When a delivery robot reverses, a camera and a rangefinder look out through its rear wall. Design the piece that holds and surrounds them. The datum is the wall's outer face, midway between the two.

- Camera 38 mm to one side, in a 34 mm hole. Its board is 20 × 28, with a 14 mm barrel whose lens ends 15 mm ahead of the board. Screws 22 mm apart, upright.
- Rangefinder 38 mm to the other side, in a 48 mm hole, mounted upright. Its body is 30 × 15 and stands 5 mm ahead of its board. Screws 37 mm apart.
- Both use 2.2 mm thread-forming screws from behind.
- M3 threads in the wall, 71 mm either side.
- A metal frame lies 6 to 8 mm behind the datum, with windows of 28 × 36 behind the camera and 28 × 50 behind the rangefinder.
- Stand no more than 6 mm proud, so that the tyres touch an obstacle first.
- Rain. 250 a year.

With 6 mm outside the wall and a 15 mm lens, the camera has to be sunk. Its seat lies 13 mm behind the datum, so the lens ends 2 mm outside, still 0.5 mm below the surface of a 2.5 mm cover plate. The rangefinder's seat is 5 mm deep, which brings its face level with the wall.

The plate is 156 × 60 mm, covering both holes and the screws, with its outer edge chamfered. The camera's block, 20 × 28, passes the round hole and then the frame's window. The rangefinder's, 20 × 45, just fits its 48 mm hole, because its corners are rounded by 3 mm.

Both openings flare outward to keep their rims out of view. The 1.7 mm screw pilots are blind. The barrel has 0.2 mm of room all round and the rangefinder 0.3 to 0.5 mm, which would let rain in, so both are sealed in with silicone, and the plate is bedded on butyl tape. With two deep seats and only 250 a year, printing in PA12 beats paying for a mould.

The part in build123d (millimetres):

```python
"""Rear case. A flat cover. The seats of the rear camera and rangefinder lie inside the wall, so the tyres meet an obstacle first.

The origin is on the ground under the cabin's middle, with z up. The brief's datum is REAR_WALL, at (0, 230, 460), whose z axis points out of the leaning wall.
"""

import math
from build123d import *

CABIN_W = 364
CABIN_L = 454
CABIN_R = 92
CABIN_Z = (200, 524)
LEAN = 2.7
BAND_T = 2.5
TOP_BAND_Z = 476
LOW_BAND_Z = 288
FRONT_CAMERA_X = 15
CORNER_CAMERA_TURN = 31
RANGER_X = 69
RANGER_TURN = 13.5
SIDE_CAMERA = (-112, 479.5)
REAR_CASE, REAR_CASE_Z, REAR_CAMERA_X, REAR_RANGER_X = (156, 60, 10), 460, 38, -38
REAR_CAMERA_SUNK = 13
REAR_RANGER_SUNK = 5
CLEAR = {3: 3.4, 4: 4.5, 5: 5.5, 6: 6.6}  # ISO 273 clearance holes
PILOT = {2.2: 1.7, 2.9: 2.3, 3.5: 2.8}  # for thread-forming screws
BASE = (Align.CENTER, Align.CENTER, Align.MIN)
SLOPE = math.tan(math.radians(LEAN))


def on_wall(turn, z, along=None, lift=0):
    """A place on the cabin's outside with z along its normal. turn: 0 front, 90 left, 180 rear, 270 right; along: x or y on a flat wall."""
    hx, hy = round(math.sin(math.radians(turn)), 9), round(-math.cos(math.radians(turn)), 9)
    normal = Vector(hx, hy, SLOPE * (abs(hx) + abs(hy))).normalized()
    axis_z = z - CABIN_R * normal.Z
    grow = (CABIN_Z[1] - axis_z) * SLOPE - CABIN_R / math.cos(math.radians(LEAN))
    x = math.copysign(CABIN_W / 2 + grow, hx) if hx else along or 0
    y = math.copysign(CABIN_L / 2 + grow, hy) if hy else along or 0
    return Location(Plane(Vector(x, y, axis_z) + normal * (CABIN_R + lift), x_dir=(-hy, hx, 0), z_dir=normal))


SIDE_CASES = [on_wall(turn, SIDE_CAMERA[1], SIDE_CAMERA[0]) for turn in (270, 90)]
REAR_WALL = on_wall(180, REAR_CASE_Z)
FRONT_CAMERAS = [on_wall(0, TOP_BAND_Z, FRONT_CAMERA_X, -5), *(on_wall(turn, TOP_BAND_Z, lift=-11) for turn in (-CORNER_CAMERA_TURN, CORNER_CAMERA_TURN))]
CAMERAS = [*FRONT_CAMERAS, *(place * Pos(0, 0, 7) for place in SIDE_CASES), on_wall(180, REAR_CASE_Z, REAR_CAMERA_X, -REAR_CAMERA_SUNK)]
FRONT_RANGERS = [on_wall(-RANGER_TURN, LOW_BAND_Z, lift=-7), *(on_wall(0, LOW_BAND_Z, x, -7) for x in (-RANGER_X, 0, RANGER_X)), on_wall(RANGER_TURN, LOW_BAND_Z, lift=-7)]
RANGERS = [*FRONT_RANGERS, on_wall(180, REAR_CASE_Z, REAR_RANGER_X, -REAR_RANGER_SUNK) * Rot(0, 0, 90)]
CAMERA_HOLES = [(0, -11), (0, 11)]
RANGER_HOLES = [(-18.5, 0), (18.5, 0)]
REAR_CASE_SCREWS = [on_wall(180, REAR_CASE_Z, x) for x in (-71, 71)]


def peg(places, d, z0, z1, mode=Mode.ADD, draft=0):
    """A cylinder of diameter d from z0 to z1 at each place; with draft it narrows from z0 on."""
    end = d / 2 - abs(z1 - z0) * math.tan(math.radians(draft))
    with Locations(*places):
        with Locations(Pos(0, 0, z0) * Rot(0 if z1 > z0 else 180, 0, 0)):
            if draft:
                Cone(d / 2, end, abs(z1 - z0), align=BASE, mode=mode)
            else:
                Cylinder(d / 2, abs(z1 - z0), align=BASE, mode=mode)


def bore(places, d, z0, z1, draft=0):
    peg(places, d, z0, z1, Mode.SUBTRACT, draft)


def pad(places, w, h, r, z0, z1, mode=Mode.ADD, draft=0):
    """A block w x h with corners of radius r from z0 to z1 at each place; with draft it narrows from z0 on."""
    if draft < 0:
        grow = abs(z1 - z0) * math.tan(math.radians(-draft))
        w, h, r, z0, z1, draft = w + 2 * grow, h + 2 * grow, r and r + grow, z1, z0, -draft
    with BuildPart(mode=Mode.PRIVATE) as block:
        with BuildSketch(Plane((0, 0, z0), x_dir=(1, 0, 0), z_dir=(0, 0, z1 - z0))):
            RectangleRounded(w, h, r) if r else Rectangle(w, h)
        extrude(amount=abs(z1 - z0), taper=draft)
    with Locations(*places):
        add(block.part, mode=mode)


def pocket(places, w, h, r, z0, z1, draft=0):
    pad(places, w, h, r, z0, z1, Mode.SUBTRACT, draft)


def spots(place, points):
    return [place * Pos(*point) for point in points]


def camera_seats(places, reach):
    pad(places, 20, 28, 3, 0, reach)


def camera_holes(places):
    bore(places, 14.4, 0, 25)
    bore([spot for place in places for spot in spots(place, CAMERA_HOLES)], PILOT[2.2], 0, 6)


def ranger_seats(places, reach):
    pad(places, 45, 20, 3, 0, reach)


def ranger_holes(places):
    pocket(places, 31, 15.6, 3, 0, 6.5)
    pocket(places, 31, 15.6, 3, 6.5, 12, -35)
    bore([spot for place in places for spot in spots(place, RANGER_HOLES)], PILOT[2.2], 0, 5.5)


face = REAR_CAMERA_SUNK + BAND_T
with BuildPart() as case:
    pad([REAR_WALL], *REAR_CASE, 0, BAND_T)
    chamfer(case.faces().sort_by(Axis(REAR_WALL))[-1].edges(), 1)
    camera_seats(CAMERAS[5:], REAR_CAMERA_SUNK + 1)
    ranger_seats(RANGERS[5:], REAR_RANGER_SUNK + 1)
    camera_holes(CAMERAS[5:])
    bore(CAMERAS[5:], 19, face, face - 2, 45)
    ranger_holes(RANGERS[5:])
    bore(REAR_CASE_SCREWS, CLEAR[3], -1, 4)

result = case.part
```
